- The curved back wall of one shell of a clamshell grab. It holds at least 8 m³ of clay in normal work, and 36 t when filled to the rim.
- Datum: hinge axis, x outward, z up, shell open; mm.
- Side plates: inner faces at y = ±1,590.
- Blade: top edge at z = −765, from x = 2,790 to 2,920. The wall stands on it.
- A cylinder pushes on a pin at (1,430, 1,640). Its body, 410 across, begins 400 above the pin and leans 8° outward. As the shell shuts, the cylinder swings 90° toward the hinge side, relative to the shell.
- Equipment above limits the crown to z = 2,400.
- Sticky clay must slide out. Sea water.
- Two a year.

Clay sticks in corners, so the wall is one smooth plate: straight up from the blade, then rolled to outer radii of 2,600 and 950 mm. The crown ends at z = 2,125, under the limit.

The plate is 25 mm S355. The straight part is 1,465 mm high, but nothing holds the plate at its top, and the 2,600 bend is too gentle to stiffen it much. The strip that bends therefore runs from the blade to the start of the 950 bend, 2,186 mm. Under 40 kPa of wet soil, as a strip held at both ends, it sees 40 × 2.186² / 8 = 23.9 kNm per metre, or 229 MPa. S355 of this thickness yields at 345 MPa, and the side plates take a share of the load.

The cylinder crosses the top edge when the shell is open. A notch 560 mm wide and 410 mm deep lets it through, with 75 mm on each side and about 30 mm at the closed end. The notch is open at the edge, because the cylinder leaves that way as the shell shuts. Corners of 150 mm radius keep cracks from starting.

Outline and notch are cut flat, and the plate is then rolled. For two bowls, that needs no forming die.

The part in FreeCAD (millimetres):

```python
"""Bowl."""

import math
import FreeCAD as App
import Part
from FreeCAD import Vector

BOWL_W, BOWL_T, BOWL_X, BOWL_RISE = 3180, 25, 2910, 700
BOWL_BENDS = ((2600, 15, 50), (950, 82, 450))  # outer radius, angle, flat after it
NOTCH_W, NOTCH_DEEP, NOTCH_R = 560, 410, 150
BLADE_H = 600
EDGE_Z = -1465
EDGE_H = 100


def polar(r, angle, centre=(0, 0)):
    return (centre[0] + r * math.cos(math.radians(angle)), centre[1] + r * math.sin(math.radians(angle)))


def bearing_to(a, b):
    return math.degrees(math.atan2(b[1] - a[1], b[0] - a[0]))


def bowl_curve(out):
    """The two arcs of the bowl as (x, z, radius), and its top edge, at a distance outside its outer face."""
    point, angle, arcs = (BOWL_X, BOWL_RISE), 0, []
    for radius, turn, flat in BOWL_BENDS:
        centre = polar(-radius, angle, point)
        angle += turn
        arcs.append((*centre, radius + out))
        point = polar(flat, angle + 90, polar(radius, angle, centre))
    return arcs, polar(out, angle, point)


BLADE_Z = EDGE_Z + EDGE_H
BLADE_TOP = BLADE_Z + BLADE_H


def belt(y, *corners):
    """An outline at y that runs anticlockwise round circles (x, z, r) like a belt; r < 0 is a hollow, (x, z) a sharp corner."""

    def at(r, angle, centre):
        x, z = polar(r, angle, centre)
        return Vector(x, y, z)

    circles = [(*c, 0)[:3] for c in corners]
    pairs = list(zip(circles, circles[1:] + circles[:1]))
    normals = [bearing_to(a, b) + math.degrees(math.asin((a[2] - b[2]) / math.dist(a[:2], b[:2]))) - 90 for a, b in pairs]
    edges = []
    for k, (a, b) in enumerate(pairs):
        if a[2]:
            turn = (normals[k] - normals[k - 1]) % 360 - 360 * (a[2] < 0)
            edges.append(Part.Arc(*(at(a[2], normals[k - 1] + turn * f, a) for f in (0, 0.5, 1))).toShape())
        edges.append(Part.LineSegment(at(a[2], normals[k], a), at(b[2], normals[k], b)).toShape())
    return Part.Face(Part.Wire(edges))


(outer, top), (inner, inner_top) = bowl_curve(0), bowl_curve(-BOWL_T)
profile = belt(
    -BOWL_W / 2,
    (BOWL_X, BLADE_TOP), *outer, top, inner_top, *((x, z, -r) for x, z, r in inner[::-1]), (BOWL_X - BOWL_T, BLADE_TOP),
)
piece = profile.extrude(Vector(0, BOWL_W, 0))

# the cylinder passes through a notch in the top edge
lean = sum(turn for _, turn, _ in BOWL_BENDS)
notch = Part.makeBox(2 * NOTCH_DEEP, NOTCH_W, 4 * BOWL_T, Vector(-NOTCH_DEEP, -NOTCH_W / 2, -2 * BOWL_T))
notch = notch.makeFillet(NOTCH_R, [e for e in notch.Edges if e.BoundBox.ZLength > BOWL_T])
notch.Placement = App.Placement(Vector(top[0], 0, top[1]), App.Rotation(Vector(0, 1, 0), 90 - lean))
piece = piece.cut(notch)

result = piece
Part.show(result)
```
